Each leg of a mobile robot steers on an upright 25 mm shaft in two 6005 ball bearings. This part keeps the two inner rings apart.

- The outer rings sit against housing shoulders 23 mm apart. The housing bore between them is 42 mm.
- The inner rings' side faces reach from 25 to about 32 mm in diameter. Nothing may touch seals or outer rings.
- A nut on the shaft clamps both inner rings and this part against a shoulder.
- The leg's thrust goes from the bearings straight into the housing, so the nut's clamp is the only load here.
- It turns with the shaft, indoors and dry.
- Eight a year.

The job is to pass the nut's clamp from one inner ring to the other without loading the balls. So the length equals the distance between the housing shoulders, 23 mm; shorter, and the nut would squeeze the bearings against each other.

The bore is 25.1 mm, which slides over the shaft. The outside is 30 mm, inside the inner rings' 32 mm, so the seals stay free.

With 0.5 mm chamfers the end faces run from 26.1 to 29 mm, an area of 125 mm². Each kilonewton of clamp is 8 MPa on that. Aluminium 6061-T6 is ample.

It is drilled and parted from bar on the lathe, then faced to length, since length is the one size that matters.

CAD program (CadQuery, mm):

```python
"""Pivot spacer."""

import cadquery as cq

EDGE = 0.5                  # lead-in chamfer of shafts and bores
SPIGOT_Z = 199
PIVOT_TOP = 246
PIVOT_BEARING = (25, 47, 12)                                                # 6005
PIVOT_GAP = (SPIGOT_Z + PIVOT_BEARING[2], PIVOT_TOP - PIVOT_BEARING[2])
PIVOT_SPACER_OUT, PIVOT_SPACER_IN = 30, PIVOT_BEARING[0] + 0.1

result = (
    cq.Workplane("XY")
    .workplane(offset=PIVOT_GAP[0])
    .circle(PIVOT_SPACER_OUT / 2)
    .circle(PIVOT_SPACER_IN / 2)
    .extrude(PIVOT_GAP[1] - PIVOT_GAP[0])
    .edges("%CIRCLE")
    .chamfer(EDGE)
)
```
